- One half of the outer skin of a soft swimmer's arm root: the side that must lengthen when air curls the arm. 40 a year.
- Datum: centre of the root's end face, z along the arm, 40 mm long.
- Inside: two thread-wound half-round chambers, flat to flat, together 11.8 mm across at z 0 and 6.8 mm at z 40.
- The other half of the skin, much stiffer, meets it on the plane across both chambers.
- Outside: the arm enters a socket for a 15 mm root and carries a 9 mm tail.
- Motion: up to 119° of curl at 0.7 bar, which stretches the outer face by almost 60% at the root. It must spring back on venting.
- The thread carries the hoop load.
- Fresh water.

Almost 60% stretch at full curl, with little pressure to spare, calls for a very soft rubber: silicone of Shore 00-30. Because the thread takes the hoop load, the skin can be thin. It is 1.6 mm over the windings at the root and 1.1 mm at the tip, which follows from the 15 and 9 mm ends.

It is moulded straight, directly over the two wound cores, as the first of two shots. The silicone flows between the turns and grips the thread, so there is no glue line to peel. It also runs down into the groove between the two chambers and ends there in a strip 0.6 mm wide. The outside is a plain half cone that leaves the mould without undercuts.

CAD program (CadQuery, mm):

```python
"""Top skin."""

import math
import cadquery as cq

ACTIVE_L = 40
ROOT_D, TIP_D = 15, 9
ROOT_BORE, TIP_BORE = 10, 5  # across both chambers
LINER_T, THREAD_D = 0.75, 0.15
BORE_CORNER = 0.4
KEEL_W = 0.6  # where the skin ends in the groove between the two windings


def between(at_root, at_tip, along):
    return at_root + (at_tip - at_root) * along / ACTIVE_L


def root_to_tip(section):
    """A layer's sections at root and tip. An actuator lies along z from its root, with x to its left and y toward its soft side."""
    return [section(along).val() for along in (0, ACTIVE_L)]


def corner_of(radius, flat, corner):
    """Centre of a half-round's upper corner, and the point where that corner meets the round."""
    centre = cq.Vector(flat + corner, math.sqrt((radius - corner) ** 2 - (flat + corner) ** 2))
    return centre, centre * (radius / (radius - corner))


def wound_section(along):
    """Both windings together, as the skins close round them."""
    radius, corner = between(ROOT_BORE, TIP_BORE, along) / 2 + LINER_T + THREAD_D, BORE_CORNER + LINER_T + THREAD_D
    centre, meet = corner_of(radius, 0, corner)
    keel = cq.Vector(KEEL_W / 2, centre.y + math.sqrt(corner**2 - (corner - KEEL_W / 2) ** 2))
    crest = centre + ((keel + meet) * 0.5 - centre).normalized() * corner
    return (
        cq.Workplane("XY", origin=(0, 0, along))
        .moveTo(meet.x, -meet.y)
        .threePointArc((radius, 0), (meet.x, meet.y))
        .threePointArc((crest.x, crest.y), (keel.x, keel.y))
        .lineTo(-keel.x, keel.y)
        .threePointArc((-crest.x, crest.y), (-meet.x, meet.y))
        .threePointArc((-radius, 0), (-meet.x, -meet.y))
        .threePointArc((-crest.x, -crest.y), (-keel.x, -keel.y))
        .lineTo(keel.x, -keel.y)
        .threePointArc((crest.x, -crest.y), (meet.x, -meet.y))
        .close()
    )


wound_pair = cq.Workplane(obj=cq.Solid.makeLoft(root_to_tip(wound_section)))

# The soft half of the actuator's outside
skin = (
    cq.Workplane("XZ")
    .polyline([(0, 0), (ROOT_D / 2, 0), (TIP_D / 2, ACTIVE_L), (0, ACTIVE_L)])
    .close()
    .revolve(180, (0, 0, 0), (0, 1, 0))
)

result = skin.cut(wound_pair)
```
